This lid closes a 185 x 73.5 mm hot-swap power supply and lets in 1.3 l/s of air at the rear, above a card edge at z = 8–9.6. From the front lower latch-side corner (x back, y across, z up), its top lies at z = 39. A fan fills x 0–29.6, y 30.7–70.7 and rises to z = 40; the bay's roof, at 40.5 or higher, slides over it from behind. The base's near wall (inner face y = 0.8) has 4.5 mm hooks from x = 43.3, 116.9 and 167.2, and carries the lid at z = 38.2 on 4 mm shelves from x = 48.8, 122.4 and 172.7 and on a ledge at x = 1.2–22.6; its far wall's outside steps in to y = 72.7. M3 screws sit at x = y = 4.5 on top, at x = 35 and 150, z = 33.8 on the far side, and at x = 180.6, z = 18.2 on the near side. The front panel, ending at z = 37.3, needs support against a 150 N handle pull. Four 4.8 mm grounding fingers rise at y = 22.9, 31.1, 40.1 and 48.3, x 44–55; their spring is riveted under the lid at x = 62, y = 26.8 and 44.4. A 95 x 50 mm label goes on top. Yearly need: 60,000.

Galvanised steel, 0.8 mm, from a progressive die suits 60,000 a year and needs no paint. The near flange is notched at each hook, so the cover tucks under and swings down over the fan; the far flange fills the wall's step and ends flush at 73.5 mm.

The fan gets an open cut-out. Behind it a 21° ramp rises to z = 40.2, so the bay's roof rides over the fan and does not catch it. Two lips fold down in front of the panel and overlap its top by 0.9 mm, which holds it against a pull.

The rear folds down into a grille of 44 openings, 4.6 mm square: 920 mm², or 1.4 m/s at 1.3 l/s. It stops at z = 11, clear of the card edge.

Three screw holes are countersunk at 120°, 0.6 mm deep, so the heads sit within the sheet. The near screw bites in a tapped collar on the grille's side tab. Windows 5.6 mm wide pass the fingers, and a recess 0.3 mm deep protects the label.

CAD program (CadQuery, mm):

```python
"""Cover."""

import math
import cadquery as cq

LENGTH, WIDTH, HEIGHT = 185, 73.5, 39
SHEET, BEND = 0.8, 0.8
MID, CORNER = SHEET / 2, SHEET + BEND
RELIEF, PAST = 1, CORNER + 0.5  # a relief's width, and its depth from the outside of the bend
PLAY = 0.1
WALL_TOP = HEIGHT - CORNER
CEILING = HEIGHT - SHEET
NEAR_FLANGE_X, NEAR_FLANGE_Z, FAR_FLANGE_Z = 40, 34, 30.4  # x where the near flange starts, and z of the near and far flanges' lower edges
HOOKS_X, HOOK_L, HOOK_REACH, HOOK_PLAY = (43.3, 116.9, 167.2), 4.5, 2.5, 0.3
SHELVES_X = [x + HOOK_L + RELIEF for x in HOOKS_X]
SHELF_L = 4
HOOK_SEAT = WALL_TOP + BEND / 2
GRILLE_Z, VENT, VENT_PITCH, VENTS, VENT_Z = 11, 4.6, 5.9, (11, 4), 24.2  # rear grille
REAR_TAB_X, REAR_TAB_Z = 177.4, (14, 22.4)
LIPS_Y, LIP_Z, NOTCH_X = ((9, 13.8), (22.5, 29.5)), 36.4, 2.6
RAMP_X, RAMP_W, RAMP_ANGLE = 32.7, 38, 21
RECESS_AT, RECESS, RECESS_R, RECESS_DEPTH = (118.9, 41), (100.5, 55.5), 2.5, 0.3
M3, M3_HOLE, COLLAR_H = 3, 3.4, 1
CSK_D = 5.4
CSK_ANGLE = 120
RIVET_HOLE = 3.1
RIVET_HEAD = 3.8
TOP = cq.Workplane("XY", origin=(0, 0, HEIGHT))
FAR = cq.Workplane("ZX", origin=(0, WIDTH, 0))
TOP_SCREW = (4.5, 4.5)
NEAR_SCREW = (180.6, 18.2)  # x, z
FAR_SCREWS = [(33.8, x) for x in (35, 150)]  # z, x
FAN = 40
FAN_DEPTH = 28
FAN_Y = 50.7
FAN_PLAY = 0.2
FAN_END = SHEET + FAN_DEPTH + 0.8  # room for the longest fan
FAN_SIDES = (FAN_Y - FAN / 2 - FAN_PLAY, FAN_Y + FAN / 2 + FAN_PLAY)
SPRING_Y = 35.6
FINGERS_Y = [SPRING_Y + dy for dy in (-12.7, -4.5, 4.5, 12.7)]
FINGER_WINDOW_X, FINGER_WINDOW_W = (43.5, 55.8), 5.6
SPRING_RIVETS = [(62, SPRING_Y + dy) for dy in (-8.8, 8.8)]


def about(middle, size):
    return middle - size / 2, middle + size / 2


def block(x, y, z):
    """A box between two x, two y and two z."""
    size = (abs(x[1] - x[0]), abs(y[1] - y[0]), abs(z[1] - z[0]))
    return cq.Workplane("XY").box(*size, centered=False).translate((min(x), min(y), min(z)))


def bent(axis, span, points, t=SHEET, r=BEND):
    """Bent sheet that runs along an axis over span; points is the middle line of its section."""
    plane, origin = {
        "x": ("YZ", (min(span), 0, 0)),
        "y": ("XZ", (0, max(span), 0)),
        "z": ("XY", (0, 0, min(span))),
    }[axis]
    middle = [cq.Vector(x, y, 0) for x, y in points]
    ways = [(b - a).normalized() for a, b in zip(middle, middle[1:])]
    turns = list(zip(ways[:1] + ways, ways + ways[-1:]))
    mitres = [cq.Vector(0, 0, t / 2).cross(a + b) * (1 / (1 + a.dot(b))) for a, b in turns]
    outline = [p - m for p, m in zip(middle, mitres)] + [p + m for p, m in zip(middle, mitres)][::-1]
    section = cq.Sketch().polygon([p.toTuple() for p in outline + outline[:1]])
    for p, m, (a, b) in list(zip(middle, mitres, turns))[1:-1]:
        inward = m if a.cross(b).z > 0 else m * -1
        for corner, radius in ((p + inward, r), (p - inward, r + t)):
            nearest = cq.selectors.NearestToPointSelector(corner.toTuple())
            section = section.reset().vertices(nearest).fillet(radius)
    section.reset()
    return cq.Workplane(plane, origin=origin).placeSketch(section).extrude(abs(span[1] - span[0]))


edge, far, top, rear = SHEET + PLAY, WIDTH - MID, HEIGHT - MID, LENGTH - MID
inside, sheet, every_z = edge + PAST, (CEILING, HEIGHT), (0, HEIGHT)
grille_y = (SHEET + CORNER, WIDTH - 2 * SHEET - 3 * PLAY)
cover = bent("x", (0, LENGTH - PAST), [(edge + MID, NEAR_FLANGE_Z), (edge + MID, top), (far, top), (far, FAR_FLANGE_Z)])

# over the latch it has no flange, and lies on the ledge
cover = cover.cut(block((0, NEAR_FLANGE_X), (0, inside), every_z))
cover = cover.union(block((0, NEAR_FLANGE_X - RELIEF), (edge, inside), sheet))

# at each notch a tooth of the flange bears under the hook, and the cover lies on the shelf
for hook, shelf in zip(HOOKS_X, SHELVES_X):
    end = shelf + SHELF_L + RELIEF
    cover = (
        cover
        .cut(block((hook - HOOK_PLAY, end), (0, HOOK_REACH + HOOK_PLAY), (WALL_TOP, HEIGHT)))
        .cut(block((hook + HOOK_L, end), (0, inside), (0, WALL_TOP)))
        .union(block((hook - HOOK_PLAY + RELIEF, hook + HOOK_L), (edge, edge + SHEET), (WALL_TOP, HOOK_SEAT)))
    )

# fan cut-out, with a ramp that leads the bay's roof over the fan
cover = cover.cut(block((0, FAN_END), FAN_SIDES, sheet))
cover = cover.cut(block((0, RAMP_X + 1), about(FAN_Y, RAMP_W), sheet))
run = RAMP_X - FAN_END
ramp_end = (RAMP_X - run, top + run * math.tan(math.radians(RAMP_ANGLE)))
cover = cover.union(bent("y", about(FAN_Y, RAMP_W), [(RAMP_X + 1, top), (RAMP_X, top), ramp_end]))

# lips that hold the top of the panel against a pull on the handle
cover = cover.cut(block((0, PAST), (LIPS_Y[0][0] - RELIEF, FAN_SIDES[0]), sheet))
cover = cover.cut(block((0, NOTCH_X), (LIPS_Y[0][1], LIPS_Y[1][0]), sheet))
for span in LIPS_Y:
    cover = cover.union(bent("y", span, [(PAST, top), (-MID - PLAY, top), (-MID - PLAY, LIP_Z)]))

# rear grille, with the tab for the side screw
cover = (
    cover
    .union(bent("y", (inside, grille_y[1]), [(LENGTH - PAST, top), (rear, top), (rear, HEIGHT - PAST)]))
    .union(block((LENGTH - SHEET, LENGTH), (grille_y[0], WIDTH), (GRILLE_Z, HEIGHT - PAST)))
    .union(bent("z", REAR_TAB_Z, [(rear, grille_y[0] + 1), (rear, SHEET + MID), (REAR_TAB_X, SHEET + MID)]))
)
vents = (
    cq.Workplane("YZ", origin=(LENGTH, WIDTH / 2, VENT_Z))
    .rarray(VENT_PITCH, VENT_PITCH, *VENTS)
    .rect(VENT, VENT)
    .extrude(-SHEET)
    .edges("|X")
    .fillet(0.5)
)
cover = cover.cut(vents)

# recess for the label
label = cq.Sketch().rect(*RECESS).vertices().fillet(RECESS_R).reset()
recess = (
    cq.Workplane("XY", origin=(*RECESS_AT, HEIGHT - RECESS_DEPTH))
    .placeSketch(label)
    .extrude(RECESS_DEPTH, taper=-45)
)
cover = cover.union(recess.translate((0, 0, -SHEET))).cut(recess)

for y in FINGERS_Y:
    cover = cover.cut(block(FINGER_WINDOW_X, about(y, FINGER_WINDOW_W), sheet))

cover = (
    cover
    .copyWorkplane(TOP).pushPoints(SPRING_RIVETS).cskHole(RIVET_HOLE, RIVET_HEAD, 90, depth=SHEET)
    .copyWorkplane(TOP).pushPoints([TOP_SCREW]).cskHole(M3_HOLE, CSK_D, CSK_ANGLE, depth=SHEET)
    .copyWorkplane(FAR).pushPoints(FAR_SCREWS).cskHole(M3_HOLE, CSK_D, CSK_ANGLE, depth=SHEET)
)

# An extruded collar, tapped M3.
collar = cq.Workplane("XZ", origin=(NEAR_SCREW[0], SHEET, NEAR_SCREW[1]))
cover = (
    cover
    .union(collar.circle((M3 + SHEET) / 2).extrude(-(SHEET + COLLAR_H)))
    .cut(collar.circle(M3 / 2).extrude(-(SHEET + COLLAR_H)))
)

result = cover
```
